A one-way roller clutch stops a reel's handle from turning back. Its rollers need a track that the crank shaft can't offer: 14 mm h6, at least 58 HRC. Design the part that provides it.

Measured from the gear bearing's inner ring, the clutch covers 0.3 to 16.3 mm and the outer bearing's inner ring starts at 21.5 mm. The two rings are 13.8 and 12.9 mm outside; their shields and outer rings must not be touched. A nut on the shaft clamps the rings toward each other, and your part must pass that force. The shaft is 9.99 mm with two flats 8.5 mm apart, and runs right through.

Torque reaches 17.3 Nm, always one way. The clutch goes on first, so your part slides into it. Salt mist can get in past the bearings.

At 58 HRC ordinary hardenable stainless such as 420 drops out, so this is 100Cr6, turned, broached, hardened and ground. It would rust in salt mist. A 0.01 mm chrome layer protects it and brings the 13.975 mm track up to 14 h6.

The length is 21.5 mm, so the sleeve also spaces the two inner rings. Its ends are 13 and 12.5 mm across, which keeps them on those rings. The first end tapers over 0.9 mm; past the clutch the sleeve drops to 12.5 mm.

The bore follows the shaft's flats with 0.08 mm of play a side. The nut's clamping holds the sleeve still at low torque; beyond that it can turn up to 1.8° from centre before the flats take the load. I accept this, because the hardened bore then still slides onto the shaft. The wall is 1.9 mm under the rollers.

CAD program (OpenSCAD, mm):

```openscad
// Clutch sleeve.

$fn = 96;

INNER_BEARING_Z = 31;
CLUTCH_Z = 37.3;
OUTER_BEARING_Z = 58.5;
INNER_BEARING = [10, 22, 6];
CLUTCH = [14, 20, 16];
FLATS = 8.5;
CRANK_JOURNAL = 9.99;
PLAY = 0.05;
FLAT_PLAY = 0.08;
RACE_Z = INNER_BEARING_Z + INNER_BEARING[2];
CHROME = 0.01;  // with it the race comes to 14 h6
RACE_D = CLUTCH[0] - 0.005 - 2 * CHROME;
RACE_L = OUTER_BEARING_Z - RACE_Z;
RACE_END = CLUTCH_Z + CLUTCH[2] - RACE_Z;
RACE = [
    [0, 0],
    [13, 0],
    [RACE_D, 0.9],
    [RACE_D, RACE_END],
    [12.5, RACE_END + 0.8],
    [12.5, RACE_L],
    [0, RACE_L]
];  // between the bearings
eps = 0.01;

module flatted(d, across, length) {
    linear_extrude(length)
        intersection() {
            circle(d = d);
            square([2 * d, across], center = true);
        }
}

module race_bore() {
    translate([0, 0, -eps])
        flatted(CRANK_JOURNAL + 2 * PLAY, FLATS + 2 * FLAT_PLAY, RACE_L + 2 * eps);
}

module sleeve() {
    difference() {
        rotate_extrude()
            polygon([for (p = RACE) [p[0] / 2, p[1]]]);
        race_bore();
    }
}

sleeve();
```
